Design the landing leg for a light vertical take-off aircraft of 510 kg laden, which stands on three of them.

- The leg leans out 38° from vertical. Distances run down its axis from the point where that axis meets the frame post's flat, vertical face.
- It plugs into a socket of 64.25 mm bore whose mouth is at 180 mm. It must not touch the post.
- A horizontal M10 bolt crosses it at 130 mm.
- The axis meets the ground at 893 mm. A flat foot plate, 4.76 mm thick, will be welded under the leg and lie level. An 8 mm hole in the plate's middle drains the tube.
- Load: 1,670 N upward at the foot at rest, and about four times that in a 0.5 m/s landing.
- It stands outdoors, and sometimes in water.
- 60 legs a year.

Bending at the socket mouth decides the tube. The foot is 439 mm outboard of it, so the resting load makes 1,670 × 0.439 = 733 N m. A 63.5 × 4 mm tube in 6061-T6 has a section modulus of 10,470 mm³ and sees 70 MPa. A 0.5 m/s landing brings it to about its yield if friction under the foot is ignored, so this limit needs a drop test.

The tube fits the 64.25 mm bore with 0.75 mm of play. Its upper end is cut square at 45 mm, which just clears the sloping meeting with the post. The lower end is mitred by 38°, so the foot plate lies level.

The 11 mm bolt hole runs horizontally through the tube's neutral axis, where it costs little strength. Two saw cuts and one drilling make the piece, and paint protects it.

The model, in build123d:

```python
"""Landing leg, the same in all three places. It is drawn lying down: x runs down its axis from the post's face, and the bolt lies along y."""

import math
from build123d import *

PLATE = 4.76
CLEAR = {3: 3.4, 4: 4.5, 5: 5.5, 6: 6.6, 8: 9, 10: 11}  # holes for screws
POST_AT = 750
POST_DEEP = 50.8
POST_OUT = POST_AT + POST_DEEP / 2
FOOT_AT = 1325
LEG_LEAN, LEG_D, LEG_WALL = 38, 63.5, 4
LEG_REACH = (FOOT_AT - POST_OUT) / math.sin(math.radians(LEG_LEAN))  # along the leg, from the post to the ground
LEG_END = LEG_REACH - PLATE / math.cos(math.radians(LEG_LEAN))
LEG_TOP, LEG_BOLT = 45, 130
ALONG_Y = Rot(X=-90)

with BuildPart() as leg:
    with BuildSketch(Plane.YZ.offset(LEG_TOP)):
        Circle(LEG_D / 2)
        Circle(LEG_D / 2 - LEG_WALL, mode=Mode.SUBTRACT)
    extrude(amount=LEG_REACH)
    split(bisect_by=Plane(Pos(LEG_END, 0) * Rot(Y=LEG_LEAN - 90)))
    with Locations(Pos(LEG_BOLT, 0) * ALONG_Y):
        Hole(CLEAR[10] / 2)

result = leg.part
```
